- Grips one face of a transformer's upper yoke, presses three coils down, and serves to hoist core and coils. Two per transformer, 800 a year.
- Datum: x = 0 at the yoke's middle, y = 0 on the insulating board over its face, positive outward; z = 0 on its middle line. Sizes in mm.
- Yoke: 60 high, strips reaching x ±179. No hole may pass through it. The opposite clamp's face is 108 away.
- Coil pads: x 0 and ±144, y 6 to 40, tops at z 69 when squeezed with about 250 N each. A 4 mm pin rises through each at y 23, to z 74.5.
- M8 tie rods at x ±226, y 22 pull down. The clamps must follow them before they grip the yoke.
- Two arms for the terminals stand on one clamp's outer face, at x ±237 to ±240, z 9 to 39.
- Coil tops: z −36.
- Hoisting: 475 N at each of two points, jolts included.

Gripping the yoke needs an upright face and pressing the coils needs a level one, so the clamp is an angle. It is 3 mm S235, laser-cut, bent once and painted. This steel also lets the terminal arms be welded on.

The web is 92 high and the flange 40 deep, over a length of 494. The flange's underside meets the pads at z 69. Tie rods and pads pull and push 22 and 23 out from the yoke, almost in one line, so squeezing the coils hardly twists the angle.

The clamp bolts pass at x ±184. An 8 mm bolt there clears the yoke's strips by 1. As no bolt goes through the yoke, both clamps can move down with the rods and be tightened afterwards. Holes of 6 let the pins slide.

The hoisting holes, 22 across, are 20 from the rods, which carry the load on down. The flange beside a rod is weakest. Hoisting puts 475 N on it and the squeezed pads 375: 850 × 19 / (40 × 3² / 6) = 269 MPa over 40 of its length. That is past the yield of 235 unless the gripped yoke shares the load, so it is to be tested.

CAD program (CadQuery, mm):

```python
"""Upper clamp. Angle whose flange presses the coil blocks down, with two hoisting holes.

The origin is the brief's datum, but outward from the yoke is -y here.
"""

import cadquery as cq

SIDES = (-1, 1)
M8_CLEAR = 9
STACK = 105
LIMB_PITCH = 144
LIMB_XS = (-LIMB_PITCH, 0, LIMB_PITCH)
CLAMP_T, CLAMP_L, CLAMP_FLANGE = 3, 494, 40  # the thickness is also the inside bend radius
CLAMP_IN = 20  # from the yoke's middle to the edge that faces the coils
CLAMP_RISE = 72  # from the yoke's middle to the top of the upper clamp
BOARD_T = 1.5
END_BOLT_X, END_BOLT_RISE = 184, 24
UPPER_BOLTS = [(s * END_BOLT_X, z) for z in (0, END_BOLT_RISE) for s in SIDES]  # past the yoke's ends, so that the clamps can follow the coils down
ROD_X = 226
ROD_Y = 76
HOIST_X, HOIST_RISE, HOIST_D = 206, 42, 22
CLAMP_Y = STACK / 2 + BOARD_T  # inner face of the webs
BLOCK_Y = 60
BLOCK_HEAD = CLAMP_Y + CLAMP_FLANGE - BLOCK_Y
PIN_CLEAR = 6
PIN_Y = BLOCK_Y + BLOCK_HEAD / 2

bend = 2 * CLAMP_T  # outside bend radius

clamp = (
    cq.Workplane("YZ")
    .moveTo(-CLAMP_FLANGE, CLAMP_RISE)
    .lineTo(-bend, CLAMP_RISE)
    .tangentArcPoint((0, CLAMP_RISE - bend), relative=False)
    .lineTo(0, -CLAMP_IN)
    .lineTo(-CLAMP_T, -CLAMP_IN)
    .lineTo(-CLAMP_T, CLAMP_RISE - bend)
    .tangentArcPoint((-bend, CLAMP_RISE - CLAMP_T), relative=False)
    .lineTo(-CLAMP_FLANGE, CLAMP_RISE - CLAMP_T)
    .close()
    .extrude(CLAMP_L / 2, both=True)
)

# Holes in the web
clamp = clamp.cut(
    cq.Workplane("XZ").pushPoints(UPPER_BOLTS).circle(M8_CLEAR / 2).extrude(CLAMP_T)
).cut(
    cq.Workplane("XZ")
    .pushPoints([(s * HOIST_X, HOIST_RISE) for s in SIDES])
    .circle(HOIST_D / 2)
    .extrude(CLAMP_T)
)

# Holes in the flange
clamp = (
    clamp.copyWorkplane(cq.Workplane("XY", origin=(0, 0, CLAMP_RISE)))
    .pushPoints([(s * ROD_X, CLAMP_Y - ROD_Y) for s in SIDES])
    .hole(M8_CLEAR, CLAMP_T)
    .pushPoints([(x, CLAMP_Y - PIN_Y) for x in LIMB_XS])
    .hole(PIN_CLEAR, CLAMP_T)
)

result = clamp
```
